A NEMA 17 stepper drives a laser engraver's carriage by a belt that runs below the gantry beam. This part hangs the motor behind the beam, with its shaft pointing forward underneath. Taking the shaft's axis as datum, the beam's flat rear face spans 15.5 to 35.5 mm above it. The beam ends 23.5 mm to the right, against an end plate, and threads along the beam reach 10 mm in from that end. The motor is 42.3 mm square, with a 22 mm pilot 2 mm high and four M3 threads on a 31 mm square. The belt pulls sideways with up to 44 N, at worst all in its lower strand, 6.4 mm below the axis. 20,000 are needed each year.

The motor's face and the beam's rear face are parallel, so a flat plate can join them. I stamp it from 4 mm 5052-H32, 43 mm wide and 54 mm high, which keeps 2 mm from the end plate.

A 22.2 mm hole centres the motor's pilot. The upper two M3 holes lie 15.5 mm above the axis, exactly at the beam's lower edge, where ordinary heads would hold the plate off the beam. All four are therefore countersunk on that side.

Two M4 screws hold the plate at the beam's mid-height, 8 mm to the right of the axis and 14 mm to the left. That offset keeps the right one clear of the threads in the beam's end. Their heads pass the motor's top by 0.5 mm. Belt pull loads each by 44 × (25.5 + 6.4) / 22 = 64 N from the turning moment.

The part in OpenSCAD (millimetres):

```openscad
// Motor bracket.
//
// The shaft's axis is at x = 0, y = 153.5. Seen from the machine's front, x runs to the left and y up.
// z = 0 lies on the beam's rear face, and z runs to the rear, toward the motor.

$fn = 96;
eps = 0.01;

BOTH = [-1, 1];
CLEAR_M3 = 3.4;  // ISO 273 medium
CLEAR_M4 = 4.5;
SINK_D = 6.8;  // takes an ISO 10642 M3 head
BEAM = 20;
MOTOR_HOLES = 31;
MOTOR_PILOT = 22;
PLATE_T = 4;
GANTRY_Z = 179;
GANTRY_TOP = GANTRY_Z + BEAM / 2;
X_AXIS_Z = 153.5;
MOTOR_BRACKET_SCREWS = [-8, 14];
MOTOR_SEAT_D = MOTOR_PILOT + 0.2;

module oblong(x0, x1, y0, y1, r) {
    offset(r) offset(delta = -r)
        translate([x0, y0]) square([x1 - x0, y1 - y0]);
}

// A countersunk clearance hole that goes up from z = 0.
module sunk(clear, d, depth) {
    r = clear / 2;
    rotate_extrude()
        polygon([
            [0, -eps], [d / 2 + eps, -eps], [r, d / 2 - r],
            [r, depth + eps], [0, depth + eps]
        ]);
}

difference() {
    linear_extrude(PLATE_T)
        difference() {
            oblong(-21.5, 21.5, X_AXIS_Z - 21.5, GANTRY_TOP - 3, 3);
            translate([0, X_AXIS_Z]) circle(d = MOTOR_SEAT_D);
            for (x = MOTOR_BRACKET_SCREWS)
                translate([x, GANTRY_Z]) circle(d = CLEAR_M4);
        }
    for (s = BOTH, t = BOTH)
        translate([s * MOTOR_HOLES / 2, X_AXIS_Z + t * MOTOR_HOLES / 2, 0])
            sunk(CLEAR_M3, SINK_D, PLATE_T);
}
```
